Design the end wall of the lower half of an insulated fish container. Full, the container weighs 84 kg and is carried by four handles, two on each end, so each handle pulls 206 N. Lifted, a handle's grip stands 60 mm out from the wall.

Heights are from the underside of the container's edging, widths from the wall's middle. The wall stands on the floor panel at 4.2 mm, between side panels 581.6 mm apart, and ends at the lid's joint at 345 mm.

Aluminium edging and a rim strip are riveted on outside, at ±150 and ±275 mm, at heights of 20 and 334 mm. Two latches hold at ±100 mm, with rivets at 305 and 323 mm. The handles' plates are centred at ±200 mm and 270 mm up; their four rivets lie 28 mm to each side and 19 mm above and below. A 100 × 70 mm backing plate sits inside each. All rivets are 4 mm.

Melting ice and salt water are everywhere. Make 40 a year.

Edging frames the wall on its borders, so the panel itself can be thin. I use 3 mm plywood, 581.6 × 340.8 mm, which fills the space between floor, sides and lid joint.

The laser cuts the outline and all twenty holes in one setting, so the handles, latches and edging line up without marking out. Every hole is 4.2 mm for the 4 mm rivets. Eight serve the edging and rim, four the latches and eight the handles.

A handle's 206 N spreads over four rivets, about 52 N each in shear. The grip's 60 mm reach also presses the plate's top against the wall and pries its lower edge outward: 206 × 60 / 38 = 325 N, so each of the two lower rivets is pulled with about 163 N. A 4 mm aluminium blind rivet holds over 500 N. The backing plates take the rivets' inner heads, so they do not pull into the wood.

Paint seals the faces against meltwater. The cut edges are painted too.

The model, in build123d:

```python
"""Tub end, lying flat with its outside up. y runs up the wall from the panel's lower edge, which is 4.2 mm above the edging's underside."""

from collections import namedtuple
from build123d import *

Bore = namedtuple("Bore", "at along d depth finish", defaults=[None])
PITCH = {3: 0.5, 4: 0.7, 5: 0.8, 6: 1, 8: 1.25}
RUN_OUT = 3  # pitches of drilled hole under a thread
SIDES = (-1, 1)
Z = Vector(0, 0, 1)
CASE, LID_H, PANEL_T = (835, 590, 445), 100, 3
TUB_H = CASE[2] - LID_H
EDGE_T = 1.2
RIM_W = 22
RIVET_HOLE = 4.2
RIVET_IN = 20
RIVETS_Y = 150
PANEL_W = CASE[1] - 2 * EDGE_T
LATCH_Y = 100
LATCH_RIVETS = (22, 40)
TUB_HANDLE_AT = (200, 270)
TUB_HANDLE_RIVETS = (28, 19)


def drill(holes):
    """Cuts holes in the part that is being built. A thread is plain at its major diameter, with the drilled core running on under it."""
    for hole in holes:
        with Locations(Plane(hole.at, z_dir=hole.along)):
            Cylinder(hole.d / 2, hole.depth, align=(Align.CENTER, Align.CENTER, Align.MIN), mode=Mode.SUBTRACT)
            if hole.finish == "tap":
                Cylinder((hole.d - PITCH[hole.d]) / 2, hole.depth + RUN_OUT * PITCH[hole.d], align=(Align.CENTER, Align.CENTER, Align.MIN), mode=Mode.SUBTRACT)


def block(x0, x1, y0, y1, z0, z1, mode=Mode.ADD):
    """A box between two corners, in the part that is being built."""
    with Locations(((x0 + x1) / 2, (y0 + y1) / 2, (z0 + z1) / 2)):
        Box(abs(x1 - x0), abs(y1 - y0), abs(z1 - z0), mode=mode)


def slab(length, width, thick, holes=()):
    with BuildPart() as part:
        block(-length / 2, length / 2, 0, width, 0, thick)
        drill([Bore((x, y, 0), Z, RIVET_HOLE, thick) for x, y in holes])
    return part.part


WALL_FOOT = EDGE_T + PANEL_T
INNER_W = PANEL_W - 2 * PANEL_T


def rivet_rows(height):
    return RIVET_IN, height - RIM_W / 2


def wall_rivets(size, inner, height):
    """Along and up a wall: for the uprights, the edging and the rim."""
    return [(s * x, z) for s in SIDES for x in (inner, size / 2 - RIVET_IN) for z in rivet_rows(height)]


TUB_HANDLES = [(s * TUB_HANDLE_AT[0], TUB_HANDLE_AT[1]) for s in SIDES]
BACKING_HOLES = [(u * TUB_HANDLE_RIVETS[0], v * TUB_HANDLE_RIVETS[1]) for u in SIDES for v in SIDES]
TUB_HANDLE_HOLES = [(x + u, z + v) for x, z in TUB_HANDLES for u, v in BACKING_HOLES]


def latch_holes(height):
    return [(s * LATCH_Y, height - back) for s in SIDES for back in LATCH_RIVETS]


length = INNER_W
height = TUB_H
rivets = wall_rivets(CASE[1], RIVETS_Y, TUB_H) + latch_holes(TUB_H) + TUB_HANDLE_HOLES

result = slab(length, height - WALL_FOOT, PANEL_T, [(x, z - WALL_FOOT) for x, z in rivets])
```
